Three infrared sensors look down from a robot vacuum cleaner to find stairs, and each needs a hood that keeps stray light out and its own light from leaking straight across. Measured down from the face of the sensor's board (mm), the sensor is 10.2 x 5.8 and ends at 7, where a 1 mm baffle stands between its two eyes, 5.2 apart along the length. The chassis has an opening 13.9 x 9.3 with a seat round it at 1.3, and its underside lies at 8.5 or lower; the board is screwed down above. Dust falls on the floor side, and 300,000 a year are wanted.

The hood must stop infrared, which ordinary black dye may pass, so it is moulded in ABS blackened with carbon.

There is no pane. A clear one would throw the sender's light back into the receiver, and would gather dust. Instead the 1.1 mm floor has an open 3.6 mm hole below each eye.

Between the holes a bar 1.1 mm wide rises to 0.1 mm from the sensor's baffle and carries it on, so little light can cross inside the hood.

The hood is 13.6 x 9 mm, with 0.15 mm of room a side in the opening. It ends 8.5 mm below the board, so it doesn't stand out of the underside. A flange 1.2 mm wide and 1.1 thick rests on the seat. The board sits 0.2 mm above it, and the sensor's baffle 0.1 mm above the bar, so the hood can rise by only 0.1 mm, until the bar meets the baffle. That keeps it in place, without a screw or glue.

The model, in CadQuery:

```python
"""Sensor window. Black, with no pane to throw light back; the bar between its holes carries on the sensor's own baffle.

z runs up from the ground under the robot; the face of the sensor's board lies at z = 17.7 (DROP_Z), and the sensor hangs down from it.
"""

import cadquery as cq

RIB = 1.1
DRAFT, FINE = 1, 0.6  # draft in degrees: of the flange and the bar, and of the hood's walls
REFLEX = (10.2, 5.8, 7)
REFLEX_EYE = 2.6
DROP_Z = 17.7
WINDOW, WINDOW_Z, WINDOW_SEAT, WINDOW_EYE = (13.6, 9, 2), 9.2, 16.4, 3.6  # the sensors' hoods, with an open hole for each eye


def oblong(width, length, corner, grow=0):
    return cq.Sketch().rect(width + 2 * grow, length + 2 * grow).vertices().fillet(corner + grow)


def prism(outline, z0, z1, draft=DRAFT):
    """The outline at z0, drawn up or down to z1 and narrowing by the draft."""
    plane = cq.Plane(origin=(0, 0, z0), xDir=(1, 0, 0), normal=(0, 0, z1 - z0))
    return cq.Workplane(plane).placeSketch(outline).extrude(abs(z1 - z0), taper=draft)


floor = WINDOW_Z + RIB
eyes = (
    cq.Workplane("XY", origin=(0, 0, WINDOW_Z))
    .pushPoints([(-REFLEX_EYE, 0), (REFLEX_EYE, 0)])
    .circle(WINDOW_EYE / 2)
    .extrude(RIB)
)

result = (
    prism(oblong(*WINDOW), WINDOW_SEAT, WINDOW_Z, FINE)
    .union(prism(oblong(*WINDOW, grow=1.2), WINDOW_SEAT, WINDOW_SEAT + RIB))
    .cut(prism(oblong(*WINDOW, grow=-RIB), DROP_Z, floor, FINE))
    .union(prism(cq.Sketch().rect(RIB, WINDOW[1] - RIB), floor, DROP_Z - REFLEX[2] - 0.1))
    .cut(eyes)
)
```
